This arm joins base, focus guide, nosepiece and head; pupils carry the 4.5 kg microscope by it. From the light axis, x is forward and y right; z is above the bench.

- Base joint: z 73, four M6 screws at x -138 and -116, y ±17.
- Focus sleeve: 22 mm, crossing at x -120, z 118.
- Ball tracks: two 10 mm square bars, z 78 to 180, against x -105 and y ±23; the right one needs pushing inward.
- Rack: 58.5 mm long, rises 26 mm from z 79, needs end stops.
- Nosepiece: seat centre x 12.4, z 269.6; axis 24 degrees forward of straight down; M3 screws 8 mm behind, 25.5 either side; a 0.5 mm neck plate lies between seat and nosepiece.
- Head: 45 degree dovetail ring at z 280, neck 36.7 mm, foot 45.1, height 4.5; it turns and locks.
- Rear cover: 47 x 178 mm.

The stage sweeps x -90.5 up to z 195; its carriage, back to x -91 and with a tongue in the channel to x -94.3, and the slide bar between the tracks rise to z 185; knobs start at y ±26.2. 20,000 yearly; 5 to 40 °C.

One casting carries every seat, so their alignment depends on machining and not on joints. Aluminium is light to carry, and 20,000 a year pays for a die.

The column is 52 mm wide, just inside the knob parts. It is hollowed from behind between cross ribs, with side walls mostly 3.4 to 4.4 mm thick. A 3.5 mm web parts these pockets from the track channel in front. Foot, channel, sleeve bore, nosepiece seat and head socket are cut after casting.

The channel is 0.4 mm wider on the right, and two M2.5 set screws there push that track inward. The rack's window is 58.5 + 26 = 84.5 mm high, so its ends stop the travel without another part.

The head's ring drops in through a 45.6 mm opening set 2.6 mm to the right, then slides left under an undercut lip. An M3 screw from the right holds it there. That screw sits 3 mm below the top, which leaves only 1.5 mm of wall over its thread.

The part in build123d (millimetres):

```python
"""Arm."""

from collections import namedtuple
from functools import cache
from itertools import pairwise
from math import radians, tan
from build123d import *

DRAFT = 1
STOCK = 0.4  # left on a casting where it is machined
COARSE_PITCH = {2: 0.4, 2.5: 0.45, 3: 0.5, 4: 0.7, 6: 1}
UP, DOWN, FRONT, BACK, RIGHT, LEFT = (Vector(v) for v in ((0, 0, 1), (0, 0, -1), (1, 0, 0), (-1, 0, 0), (0, 1, 0), (0, -1, 0)))
SIDES = (-1, 1)
Drilled = namedtuple("Drilled", "at along d depth tap tap_depth countersink reamed", defaults=(0, 0, 0, 0))  # reamed: what the drill leaves for the reamer


def tapped(at, along, size, depth, pitch=None):
    pitch = pitch or COARSE_PITCH[size]
    return Drilled(at, along, size - pitch, depth + 2 * pitch, size, depth)


PEDESTAL_Z = 73
ARM_HALF = 26
ARM_BOLTS = [(x, s * 17) for x in (-138, -116) for s in SIDES]
SHIM_T = 0.5
ARM_BACK, ARM_FRONT, ARM_TOP, ARM_R, NOSE_D = -152.3, -91.2, 280, 1.5, 62
ARM_PROFILE = [(ARM_BACK, PEDESTAL_Z - 0.7), (ARM_FRONT, PEDESTAL_Z - 0.7), (ARM_FRONT, 228.5), (-17, 255.1), (33, 277.4), (33, ARM_TOP + 0.8), (-40, ARM_TOP + 0.8), (ARM_BACK, 255)]
COVER_X = -150
COVER_HALF = 23.5
COVER_Z = (75, 252.8)
BACK_SCREW_Z = (111.5, 219.5)
BACK_SCREWS = [(s * 19.2, z) for z in BACK_SCREW_Z for s in SIDES]
CHANNEL_X, CHANNEL_HALF, CHANNEL_TOP, WEB_X, CHANNEL_R = -105, 23, 186, -108.5, 4.5
DOVETAIL_D = 36.8
DOVETAIL_ANGLE = 45
SOCKET_DEPTH = 4.7
LIP_D = 41
ENTRY_D = 45.6
ENTRY_SHIFT = 2.6
CLAMP_Z = 277
STROKE = 26
RAIL = 10
RAIL_Z = 129
RAIL_SPAN = 86
RAIL_SCREW_Y = 18.5
RAIL_ROOM = 0.4  # behind the right track block, which set screws push onto the balls
BALL_X = CHANNEL_X + RAIL / 2
RACK_Z = (79, 137.5)
WINDOW_HALF = 9.5
FOCUS = Vector(-120, 0, 118)
SLEEVE_D = 22
SLEEVE_SCREW_Y = 19


def steps(start, *lengths):
    """A turned profile of (diameter, z) from cylinders, each given as (diameter, z at its end)."""
    return [point for (_, z0), (d, z1) in pairwise([(0, start), *lengths]) for point in ((d, z0), (d, z1))]


TILT = 24
SHOULDER_Z = 239.5
PORT_REACH = 58
APEX = 31
TURRET_AXIS = DOWN.rotate(Axis.Y, -TILT)
TURRET = Plane(UP * (SHOULDER_Z + PORT_REACH) + TURRET_AXIS * APEX, FRONT.rotate(Axis.Y, -TILT), TURRET_AXIS)
DISH_SCREWS = [(-8, s * 25.5) for s in SIDES]
ARM_HOLES = [Drilled(FOCUS + RIGHT * ARM_HALF, LEFT, SLEEVE_D, 2 * ARM_HALF + 1, reamed=0.5), *(tapped((x, y, PEDESTAL_Z), UP, 6, 12) for x, y in ARM_BOLTS),
             *(Drilled((CHANNEL_X, a * RAIL_SCREW_Y, RAIL_Z + b * RAIL_SPAN / 2), BACK, 3.4, 4.5) for a in SIDES for b in SIDES),
             *(tapped(FOCUS + (-16, s * SLEEVE_SCREW_Y, 0), FRONT, 3, 6.5) for s in SIDES), *(tapped((BALL_X, ARM_HALF, RAIL_Z + s * RAIL_SPAN / 2), LEFT, 2.5, 4.5) for s in SIDES),
             *(tapped((COVER_X, y, z), FRONT, 3, 7) for y, z in BACK_SCREWS), tapped((0, NOSE_D / 2, CLAMP_Z), LEFT, 3, 7),
             *(tapped(TURRET.from_local_coords((*p, -SHIM_T)), -TURRET_AXIS, 3, 6.5) for p in DISH_SCREWS)]


def turned(outside, bore):
    ends = [(0, outside[-1][1]), (0, bore[-1][1] if bore else outside[0][1])] if not bore or bore[-1][1] < outside[-1][1] else []
    with BuildPart() as body:
        with BuildSketch(Plane.XZ):
            Polygon(*[(d / 2, z) for d, z in [*outside, *ends, *bore[::-1]]], align=None)
        revolve(axis=Axis.Z)
    return body.part


def drafted(sketch, z, angle=DRAFT, plane=Plane.XY):
    """The sketch at z[0], narrowing toward z[1]."""
    solid = Solid.extrude_taper(sketch.face(), (0, 0, abs(z[1] - z[0])), angle)
    return plane.location * Pos(0, 0, z[0]) * (solid if z[1] > z[0] else solid.mirror(Plane.XY))


def pad(x, y, z, angle=DRAFT, radius=0, plane=Plane.XY):
    """A block between limits, narrowing from z[0] toward z[1]."""
    with BuildSketch() as outline, Locations((sum(x) / 2, sum(y) / 2)):
        Rectangle(abs(x[1] - x[0]), abs(y[1] - y[0]))
        if radius:
            fillet(outline.vertices(), radius)
    if angle:
        return drafted(outline.sketch, z, angle, plane)
    return plane.location * Pos(0, 0, z[0]) * Solid.extrude(outline.face(), (0, 0, z[1] - z[0]))


def pegs(places, d, z, angle=DRAFT, plane=Plane.XY):
    """Bosses or core pins of diameter d at z[0], narrowing toward z[1]."""
    peg = turned(sorted([(d, z[0]), (d - 2 * abs(z[1] - z[0]) * tan(radians(angle)), z[1])], key=lambda p: p[1]), [])
    return [plane.location * Pos(*tuple(place)[:2]) * peg for place in places]


def keyhole(d, half, back, blend):
    """A circle on the light axis, blended into a bar that runs backward."""
    with BuildSketch() as plan:
        Circle(d / 2)
        Rectangle(-back, 2 * half, align=(Align.MAX, Align.CENTER))
        fillet(plan.vertices().filter_by(lambda v: back + 1 < v.X < 0), blend)
    return plan.sketch


def both(half, middle=0):
    return middle - half, middle + half


def drills(holes):
    """What drill, tap and countersink take out."""
    cutters = []
    for h in holes:
        profile = steps(-0.5, (h.tap, h.tap_depth), (h.d, h.depth)) if h.tap else steps(-0.5, (h.d, h.depth))
        if h.countersink:
            profile[:1] = [(h.countersink, 0), (h.d, (h.countersink - h.d) / 2)]
        cutters.append(Plane(h.at, z_dir=h.along).location * turned([*profile, (0.1, h.depth + 0.3 * h.d)], []))
    return cutters


@cache
def arm_back_core():
    """The ribbed room behind the back cover"""
    with BuildPart() as core:
        for half, z, x in ((11, (77, 90), WEB_X), (22.6, (81, 165), WEB_X), (22.6, (168, 186.5), WEB_X), (22.6, (189, 218.3), -95), (22.6, (220.7, 252), -95)):
            add(pad(both(half), z, (COVER_X, x), radius=2.5, plane=Plane.YZ))
        for s in SIDES:
            add(pad((s * 14, s * ARM_HALF), both(15, FOCUS.Z), (WEB_X, FOCUS.X - 16), radius=2, plane=Plane.YZ), mode=Mode.SUBTRACT)
            for z, root in zip(BACK_SCREW_Z, (FOCUS.X - 15, -95)):
                add(pad((s * 15, s * (ARM_HALF + 1)), both(4, z), (root, COVER_X), radius=2, plane=Plane.YZ), mode=Mode.SUBTRACT)
        add(pad(both(COVER_HALF + 0.4), (COVER_Z[0] - 0.4, COVER_Z[1] + 0.4), (ARM_BACK - 1, COVER_X), 3, 2, Plane.YZ))
    return core.part


def arm_lower_cores():
    """The guide channel and the hollow under the neck"""
    channel = pad((CHANNEL_X + 0.2, ARM_FRONT + 3), both(CHANNEL_HALF - 0.2), (PEDESTAL_Z - 1, CHANNEL_TOP - STOCK), 0.55)
    return [pad((-87, -36), both(22), (225, 251.5), 2, 3), channel.fillet(CHANNEL_R, channel.edges().filter_by(Axis.X).group_by(Axis.Z)[-1])]


def arm_front_core():
    """The hollow in the neck, whose mouth the neck plate closes"""
    (x0, z0), (x1, z1) = ARM_PROFILE[-2:]
    tunnel = pad(both(23), (253.5, 273.2), (35, -127), 0.55, 2, Plane.YZ) + pad(both(23), (247, 260), (35, -30), 0.55, plane=Plane.YZ)
    return tunnel.split(Plane((x0, 0, z0), z_dir=(z1 - z0, 0, x0 - x1)).offset(-3), Keep.BOTTOM)


def arm_top_core():
    floor = ARM_TOP - SOCKET_DEPTH + STOCK
    return turned([(18, 272), (18.5, floor), (LIP_D - 2.2, floor), (LIP_D - 1.5, ARM_TOP + 2)], []) - arm_front_core()


@cache
def arm_casting():
    with BuildSketch() as profile:
        Polygon(*ARM_PROFILE, align=None)
    with BuildPart() as nose:
        add(drafted(profile.sketch, (0, NOSE_D / 2 + 1), plane=Plane.XZ))
        mirror(about=Plane.XZ)
        extrude(keyhole(NOSE_D, ARM_HALF - 0.1, -21, 12), ARM_TOP + 1, mode=Mode.INTERSECT)
    with BuildPart() as arm:
        add(drafted(profile.sketch, (0, ARM_HALF), plane=Plane.XZ))
        split(bisect_by=Plane.YZ, keep=Keep.BOTTOM)
        fillet(arm.faces().sort_by(Axis.Y)[0].edges().filter_by(lambda e: e.center().Z > 100 and e.center().X < -1), ARM_R)
        with BuildSketch(Plane((ARM_FRONT - 0.4, -ARM_HALF, 229), RIGHT, FRONT)):  # fades out toward the nose
            Polygon((-1, -3), (9, -3), (-1, 7), align=None)
        extrude(amount=72, dir=FRONT.rotate(Axis.Y, -16.5), mode=Mode.SUBTRACT)
        add(pegs([(FOCUS.X, FOCUS.Z)], SLEEVE_D - 1, (ARM_HALF, 13), 2, plane=Plane.XZ), mode=Mode.SUBTRACT)
        mirror(about=Plane.XZ)
        add(nose.part)
        add([arm_back_core(), *arm_lower_cores(), arm_front_core(), arm_top_core()], mode=Mode.SUBTRACT)
    return arm.part


with BuildPart() as arm:
    add(arm_casting())
    add(pad(both(200), both(50), (PEDESTAL_Z, ARM_TOP), 0), mode=Mode.INTERSECT)
    add(pad(both(60), both(50), (-SHIM_T, 5), 0, plane=TURRET), mode=Mode.SUBTRACT)
    add(pad((-CHANNEL_HALF, CHANNEL_HALF + RAIL_ROOM), (PEDESTAL_Z - 10, CHANNEL_TOP), (CHANNEL_X, ARM_FRONT + 1), 0, CHANNEL_R, Plane.YZ), mode=Mode.SUBTRACT)
    add(pad(both(WINDOW_HALF), (RACK_Z[0], RACK_Z[1] + STROKE), (CHANNEL_X, WEB_X - 0.5), 0, CHANNEL_R, Plane.YZ), mode=Mode.SUBTRACT)  # its ends stop the rack
    # The head's dovetail drops in off centre and is pushed under the lip on the left
    for y, d, taper in ((ENTRY_SHIFT, ENTRY_D, 0), (0, LIP_D, 0), (0, DOVETAIL_D, DOVETAIL_ANGLE - 90)):
        add(pegs([(0, y)], d, (ARM_TOP, ARM_TOP - SOCKET_DEPTH), taper), mode=Mode.SUBTRACT)
    add(drills(ARM_HOLES), mode=Mode.SUBTRACT)

result = arm.part
```
